**Purpose:** the pipe that collects cooled liquid and feeds two pumps, in a coolant unit. 100 a year.

**Connections**, as stations along the axis from the first pump's:
- Pumps: 35 mm tubes at 0 and 625, toward the back.
- Risers and expansion line: 44.8 mm nipples at 159, 298, 401 and 551, upward.
- Screwed bosses, 27.8 mm: at 32 upward; at 53 and 520 toward the front.
- Far end: a welded union nipple starts at 712. The near end is closed by a welded disc.

All branches are cut square and welded in. Two posts carry the pipe from below, at 65 and 515.

**Room:** cabinet face 140 mm behind the axis, deck 135 mm below.

**Duty:** 30 l/min of 25% propylene glycol, up to about 55 °C; proof pressure 5.25 bar. Air must be able to separate.

The 44.8 mm nipples set the diameter. Cut square, a nipple must reach in until its edge passes the pipe's inner wall. In 60.3 × 2.8 mm pipe that is 16 mm from the axis, which blocks about 15% of the bore and keeps 11 mm of air under the crown. In 88.9 × 3 pipe it is 35 mm, which blocks 4% and keeps 6 mm.

The larger bore also slows the flow to 0.5 l/s / 5,400 mm² = 0.09 m/s, so air can rise out of it.

Material is 304 stainless, for glycol and TIG welding. Hoop stress at proof is 0.525 × 88.9 / 6 = 8 MPa away from the holes, so 3 mm is chosen for welding rather than strength.

The pipe is sawn to 740 mm, starting 28 mm before the first pump's axis. That leaves 10 mm between the hole's edge and the end weld. Holes are drilled at 45, 35.3 and 28 mm, 0.2 to 0.3 over their branches. The outside is powder-coated after welding.

The model, in CadQuery:

```python
"""Lower manifold. Its axis is Y, with the first pump's at y = 135; +X is the front and +Z is up."""

import cadquery as cq

WELD_PLAY = 0.2
BOSS_D = 27.8
MANIFOLD_D, MANIFOLD_WALL, MANIFOLD_Y, END_FACE_Y, END_NIPPLE_L = 88.9, 3, 107, 882, 35
RISER_Y, BRANCH_Y, STUB_Y = (294, 433, 536), 686, (135, 760)
BRANCH_D = 44.8
LOW_PLUG_Y = 167
LOW_DIAL_Y = (188, 655)

BRANCH_HOLE, STUB_HOLE, BOSS_HOLE = BRANCH_D + WELD_PLAY, 35.32, BOSS_D + WELD_PLAY  # stock drills: 45, 1 25/64 in and 28
MANIFOLD_ENDS = (MANIFOLD_Y, END_FACE_Y - END_NIPPLE_L)

d = MANIFOLD_D
wall = MANIFOLD_WALL
ends = MANIFOLD_ENDS

pipe = (
    cq.Workplane("XZ", origin=(0, ends[0], 0))
    .circle(d / 2)
    .circle(d / 2 - wall)
    .extrude(ends[0] - ends[1])
)

branch_holes = (
    cq.Workplane("XY")
    .pushPoints([(0, y) for y in (*RISER_Y, BRANCH_Y)])
    .circle(BRANCH_HOLE / 2)
    .extrude(d)
)
stub_holes = (
    cq.Workplane("YZ")
    .pushPoints([(y, 0) for y in STUB_Y])
    .circle(STUB_HOLE / 2)
    .extrude(-d)
)
plug_hole = cq.Workplane("XY").center(0, LOW_PLUG_Y).circle(BOSS_HOLE / 2).extrude(d)
dial_holes = (
    cq.Workplane("YZ")
    .pushPoints([(y, 0) for y in LOW_DIAL_Y])
    .circle(BOSS_HOLE / 2)
    .extrude(d)
)

result = pipe.cut(branch_holes).cut(stub_holes).cut(plug_hole).cut(dial_holes)
```
